This piece joins the left side frame of a rollator above its front caster. Datum: the floor point under the swivel axis; x rearward, z up, y inboard from the frame's middle plane.

- Caster: two 6001 bearings (28 mm outside, 8 wide) with a 12 mm spacer between them, from z 222 up. An M5 x 20 screw must reach the stem's groove (9 mm across) at z 238. The fork turns below z 222.
- Rail: flat-oval aluminium tube 32 high, 22 wide, 3 wall. Its end is centred at x 171, z 243, and it falls rearward at 21.5 degrees.
- Upright: flat-oval aluminium tube 46 x 28, 2.5 wall, long side fore and aft. Its foot is centred at x 118, z 300, leaning back 10 degrees. The handle tube slides inside it; at the lowest setting its stopper stands 8 mm above that foot, and this piece stops it 2 mm further down, at 6 mm.
- Brace pivot: bolts to a flat at y 17 with two M6 screws at x 50 and 77, z 276.

Loads: 560 N up, 72 mm behind the swivel axis; 82 N m on the pivot's flat, about y. Outdoor use. 20,000 a year.

Three directions, a bearing housing and a screw flat meet within 170 mm, so I cast the piece in A356, hollow, with walls of about 3.5 mm. It welds to the aluminium tubes and is aged with them.

A spigot enters each tube with 0.15 mm of play a side and backs the weld, which fills a 1.5 mm V. The rail's spigot is 30 mm long, the upright's 6 mm. Both are open, so the core is held at their ends.

The 40 N m from the caster goes into one 28 mm bore, machined after casting, 0.015 mm under the bearing's size. It ends in a shoulder that takes the upward thrust.

The hollow leaves solid metal round the two M6 holes, threaded 14 mm deep. The caster screw has its own boss. It enters from behind, turned 15 degrees inboard, so that drill, tap and key pass the arch where it drops to the rail.

CAD program (FreeCAD, mm):

```python
"""Left head."""

import math

import FreeCAD as App
import Part
from FreeCAD import Vector

LEFT, RIGHT = (-1, 1)
WHEEL_R = 105
BEARING_6001 = (12, 17.1, 28, 8)
REAR_X = 521
NECK_Z, NECK_D, SEAT_DEPTH = 222, 36, 28
GROOVE_D = 9
KEEPER_Z = NECK_Z + 16
KEEPER_L = 20
KEEPER_X = GROOVE_D / 2 + 0.3 + KEEPER_L
KEEPER_TURN = 15  # it is turned inward, so that drill, tap and key pass the arch's tail
KEEPER = (App.Placement(Vector(0, 0, 0), App.Rotation(Vector(0, 0, 1), -KEEPER_TURN))
          * App.Placement(Vector(KEEPER_X, 0, KEEPER_Z), App.Rotation(Vector(0, 1, 0), 90)))
NECK_BORES = [(BEARING_6001[2] - 0.015, SEAT_DEPTH), (22, SEAT_DEPTH + 2)]  # diameter, depth: the N7 seat of the 6001 bearings, and room above it
RAIL_H = 32
RAIL_W = 22
RAIL_WALL = 3
RAIL_SLOPE = 21.5
RAIL_FRONT = -376
RAIL = App.Placement(Vector(REAR_X, 0, WHEEL_R), App.Rotation(Vector(0, 1, 0), RAIL_SLOPE))
LEAN = 10
POST_L = 46
POST_W = 28
POST_WALL = 2.5
POST_SHIFT = 5
POST_FOOT = -236
POST = App.Placement(Vector(154.5, 0, 533), App.Rotation(Vector(0, 1, 0), LEAN))
CAST_WALL, PAD_OUT, BRACKET_THREAD = 3.5, 17, 14
RAIL_SPIGOT, POST_SPIGOT, WELD_V, PLUG_PLAY = 30, 6, 1.5, 0.3  # the head enters each tube and backs its weld, which fills a V
FOOT_X = 101
ARM_D = 24
FOOT_BOLT = (10, 75, 8, 13, 16, 7)
PLAY = 0.2
BRACKET_PITCH = 27
BRACKET_SCREW_Z = 276
BUSH_FLANGE = 1
BRACKET_L = FOOT_BOLT[1] - ARM_D - 2 * BUSH_FLANGE - PLAY
BRACKET_X = FOOT_X - ARM_D / 2 - BUSH_FLANGE - BRACKET_L
BRACKET_SCREWS = [BRACKET_X + (BRACKET_L + k * BRACKET_PITCH) / 2 for k in (-1, 1)]


def slot_wire(place, length, width):
    x, r = (length - width) / 2, width / 2
    curves = [
        Part.LineSegment(Vector(-x, r, 0), Vector(x, r, 0)),
        Part.Arc(Vector(x, r, 0), Vector(x + r, 0, 0), Vector(x, -r, 0)),
        Part.LineSegment(Vector(x, -r, 0), Vector(-x, -r, 0)),
        Part.Arc(Vector(-x, -r, 0), Vector(-x - r, 0, 0), Vector(-x, r, 0)),
    ]
    wire = Part.Wire([curve.toShape() for curve in curves])
    wire.Placement = place
    return wire


def slot_loft(sections, ruled=False):
    """A loft through slots (place, length, width)."""
    wires = [slot_wire(place, length, width) for place, length, width in sections]
    return Part.makeLoft(wires, True, ruled, False, 8)


def rounded_rect(length, width, radius):
    x, y = length / 2 - radius, width / 2 - radius
    arcs = [
        Part.ArcOfCircle(Part.Circle(Vector(cx, cy, 0), Vector(0, 0, 1), radius), k * math.pi / 2, (k + 1) * math.pi / 2)
        for k, (cx, cy) in enumerate([(x, y), (-x, y), (-x, -y), (x, -y)])
    ]
    edges = []
    for arc, following in zip(arcs, arcs[1:] + arcs[:1]):
        edges.append(arc.toShape())
        edges.append(Part.LineSegment(arc.EndPoint, following.StartPoint).toShape())
    return Part.Wire(edges)


def head_lofts(wall=0):
    """The arch from the caster neck to the rail, and the root of the upright."""
    rail = [RAIL.multVec(Vector(RAIL_FRONT - back, 0, 0)) for back in (8, WELD_V)]
    arch = [(0, NECK_Z, 90, NECK_D + 0.4, NECK_D), (0, 229, 90, NECK_D + 0.4, NECK_D), (1, 242.5, 80, 38, NECK_D), (9.2, 259.5, 49, 42, 35), (32, 270, 12, 38, 33), (62, 272, 0, 38, 32), (98, 269, -10, 41, 32),
            (132, 258, -20, 39, 29), (rail[0].x, rail[0].z, -RAIL_SLOPE, RAIL_H + 0.6, RAIL_W + 0.8), (rail[1].x, rail[1].z, -RAIL_SLOPE, RAIL_H, RAIL_W)]  # x, z, heading, depth, width
    root = [(0, POST_L, POST_W), (-10, POST_L + 1.5, POST_W), (-22, POST_L + 8, POST_W - 0.5), (-34, POST_L + 18, POST_W - 3)]  # along the upright, length, width
    rail_step, post_step = (2 * tube + PLUG_PLAY if wall else 0 for tube in (RAIL_WALL, POST_WALL))  # the hollow narrows into each spigot

    arch_sections = []
    for k, (x, z, heading, depth, width) in enumerate(arch):
        less = 2 * wall + rail_step * (k > 7) if k > 2 or not wall else NECK_D - BEARING_6001[2] + 3
        place = App.Placement(Vector(x, 0, z), App.Rotation(Vector(0, 1, 0), 90 - heading))
        arch_sections.append((place, depth - less, width - less))

    root_sections = []
    for along, length, width in root:
        less = 2 * wall + post_step * max(0, 1 + along / 22)
        place = POST * App.Placement(Vector(POST_SHIFT, 0, POST_FOOT - WELD_V + along), App.Rotation())
        root_sections.append((place, length - less, width - less))

    return slot_loft(arch_sections).fuse(slot_loft(root_sections))


def head_spigots(wall=0):
    spigots = []
    for place, length, width, tube, reach in ((RAIL * App.Placement(Vector(RAIL_FRONT, 0, 0), App.Rotation(Vector(0, 1, 0), 90)), RAIL_H, RAIL_W, RAIL_WALL, RAIL_SPIGOT),
                                              (POST * App.Placement(Vector(POST_SHIFT, 0, POST_FOOT), App.Rotation()), POST_L, POST_W, POST_WALL, POST_SPIGOT)):
        inside = 2 * (tube + wall) + PLUG_PLAY
        if wall:
            steps = [(-WELD_V, inside), (reach, inside)]
        else:
            steps = [(-WELD_V, 0), (0, inside), (reach, inside)]
        sections = [(place * App.Placement(Vector(0, 0, along), App.Rotation()), length - less, width - less)
                    for along, less in steps]
        spigots.append(slot_loft(sections, ruled=True))
    return spigots[0].fuse(spigots[1])


def keeper_boss():
    """It widens toward the die's parting, and ends there"""
    profile = Part.makePolygon([Vector(x, y, 0) for x, y in [(-6.2, 10), (-5.5, -5.5), (5.5, -5.5), (6.2, 10), (-6.2, 10)]])
    boss = Part.Face(profile).extrude(Vector(0, 0, NECK_D / 2 - 4 - KEEPER_X))
    corners = [e for e in boss.Edges if e.BoundBox.YMax < 0 and e.BoundBox.ZLength > 1]
    boss = boss.makeFillet(5, corners)
    boss.Placement = KEEPER
    return boss.common(Part.makeBox(200, 50, 600, Vector(-100, -50, -300)))


def head_outside():
    lofts = head_lofts()
    # the seam between the arch and the root of the upright
    seam_box = App.BoundBox(85, -20, 255, 150, 20, 294)
    seam = [e for e in lofts.Edges if seam_box.isInside(e.BoundBox)]

    flare = 9 * math.tan(math.radians(3))
    pad_root = rounded_rect(BRACKET_L + 2 * flare, 24 + 2 * flare, 4 + flare)
    pad_root.translate(Vector(0, 0, 9))
    pad = Part.makeLoft([rounded_rect(BRACKET_L, 24, 4), pad_root], True, True)
    pad.Placement = App.Placement(Vector(BRACKET_X + BRACKET_L / 2, -PAD_OUT, 271), App.Rotation(Vector(1, 0, 0), -90))

    return lofts.makeFillet(7, seam).fuse(pad).fuse(keeper_boss()).fuse(head_spigots())


def head_hollow():
    """It turns into the arch only above the bearings' shoulder"""
    relief = NECK_BORES[1][0]
    shoulder_z = NECK_Z + SEAT_DEPTH - 8
    hollow = head_lofts(CAST_WALL).fuse(head_spigots(CAST_WALL))
    hollow = hollow.cut(Part.makeBox(120, NECK_D, 11.5, Vector(-60, -NECK_D / 2, shoulder_z)))
    hollow = hollow.fuse(Part.makeCylinder(relief / 2 - 1, 13, Vector(0, 0, shoulder_z)))
    for x in BRACKET_SCREWS:
        hollow = hollow.cut(Part.makeBox(12, 40, 30, Vector(x - 6, -20, BRACKET_SCREW_Z - 6)))
    return hollow


def make_head():
    head = head_outside().cut(head_hollow())
    for d, depth in NECK_BORES:
        head = head.cut(Part.makeCylinder(d / 2, depth, Vector(0, 0, NECK_Z)))

    for d, depth in ((6, BRACKET_THREAD), (5, BRACKET_THREAD + 4)):
        for x in BRACKET_SCREWS:
            head = head.cut(Part.makeCylinder(d / 2, depth, Vector(x, -PAD_OUT, BRACKET_SCREW_Z), Vector(0, 1, 0)))

    inward = KEEPER.Rotation.multVec(Vector(0, 0, -1))
    head = head.cut(Part.makeCylinder(5 / 2, KEEPER_L, KEEPER.Base, inward))
    return head.removeSplitter()


part = make_head()
side = LEFT

result = part if side == RIGHT else part.mirror(Vector(0, 0, 0), Vector(0, 1, 0))
Part.show(result)
```
